A lab cabinet's mains inlet must stay fixed and wired when the rear panel is taken off. This part holds the inlet, just inside that panel. Datum: the inlet's centre, x to the right seen from behind.

- Inlet: snap-in, body 27.2 x 31.2 mm; its catches hold a coated sheet 1.7 mm thick.
- The rear panel has a window of 41 x 75 mm centred on the inlet. No opening may be left beside the inlet into the live bay.
- An M4 screw comes through the rear panel at (29, -17).
- The part is welded to a steel deck 111 mm below the datum. On the deck, the first 26 mm inside the panel are free.
- Room: 26 mm to the left, 52 mm up, 60 mm to the right.
- Pushing in the mains plug: take 50 N.
- Dry, 15 to 40 °C; earthed metal.
- 300 a year.

An upright plate with one foot does the job. I laser-cut and fold it from 1.5 mm DC01; with its powder coat that makes the 1.7 mm the inlet's catches need. The cut-out is 27.6 x 31.6 mm, which leaves about 0.1 mm a side after coating.

The plate is 62 mm wide and 155 mm high. It laps the window in the rear panel by 3.5 mm on the left, 6.5 mm above and more elsewhere, so there is no way past the inlet to its terminals. The inlet sits 7 mm left of the plate's middle, because a wall lip limits that side and the screw needs room on the other.

The foot is 20 mm deep, with 17 mm flat for spot welds. Alone it would not hold the plug's push: 50 N x 111 mm over 62 x 1.5²/6 mm³ is about 240 MPa, enough to bend soft sheet. The M4 clinch nut beside the inlet ties the plate to the rear panel, which takes the push.

CAD program (FreeCAD, mm):

```python
"""Inlet plate.

The origin is on the face toward the rear panel, level with the inlet's centre and 7 mm
to the right of it, seen from behind; x runs to the left, y up and z into the cabinet.
Cabinet positions count x to the right from the cabinet's middle, seen from behind, and
z up from the bench. CEILING_Z is the top of the deck.
"""

import math

import FreeCAD as App
import Part
from FreeCAD import Vector

SHEET = 1.5  # every bend has an inside radius of one thickness
LIP = 20
CEILING_Z = 466
INLET_X = -164
INLET_Z = 577
INLET_CUT = (27.6, 31.6)
INLET_PLATE_X = INLET_X + 7
INLET_SEATS = [(-135, 560)]  # x and z in the cabinet
CLINCH_HOLE = 5.4  # clinch nut M4


def on_plate(x, z):
    """A cabinet position on the plate, whose x axis runs to the left, seen from behind."""
    return Vector(INLET_PLATE_X - x, z - INLET_Z, 0)


width, rise, drop = 62, 44, INLET_Z - CEILING_Z

# Side profile of the sheet with its lip folded up at the low end
x = -width / 2
bend_y, bend_z = -drop + 2 * SHEET, 2 * SHEET


def on_bend(radius, angle):
    """A point on the bend, with the angle measured from straight down toward the lip."""
    a = math.radians(angle)
    return Vector(x, bend_y - radius * math.sin(a), bend_z - radius * math.cos(a))


outer = [on_bend(2 * SHEET, angle) for angle in (0, 45, 90)]
inner = [on_bend(SHEET, angle) for angle in (90, 45, 0)]
lip_outer = Vector(x, -drop, LIP)
lip_inner = Vector(x, -drop + SHEET, LIP)
end_bottom = Vector(x, rise, 0)
end_top = Vector(x, rise, SHEET)

profile = Part.Wire([
    Part.LineSegment(end_bottom, outer[0]).toShape(),
    Part.Arc(*outer).toShape(),
    Part.LineSegment(outer[2], lip_outer).toShape(),
    Part.LineSegment(lip_outer, lip_inner).toShape(),
    Part.LineSegment(lip_inner, inner[0]).toShape(),
    Part.Arc(*inner).toShape(),
    Part.LineSegment(inner[2], end_top).toShape(),
    Part.LineSegment(end_top, end_bottom).toShape(),
])
plate = Part.Face(profile).extrude(Vector(width, 0, 0))

# Inlet cutout
w, h = INLET_CUT
corner = on_plate(INLET_X, INLET_Z) - Vector(w / 2, h / 2, 4)
plate = plate.cut(Part.makeBox(w, h, 8, corner))

# Clinch nut holes
for seat_x, seat_z in INLET_SEATS:
    base = on_plate(seat_x, seat_z) - Vector(0, 0, 1)
    plate = plate.cut(Part.makeCylinder(CLINCH_HOLE / 2, SHEET + 2, base))

result = plate
Part.show(result)
```
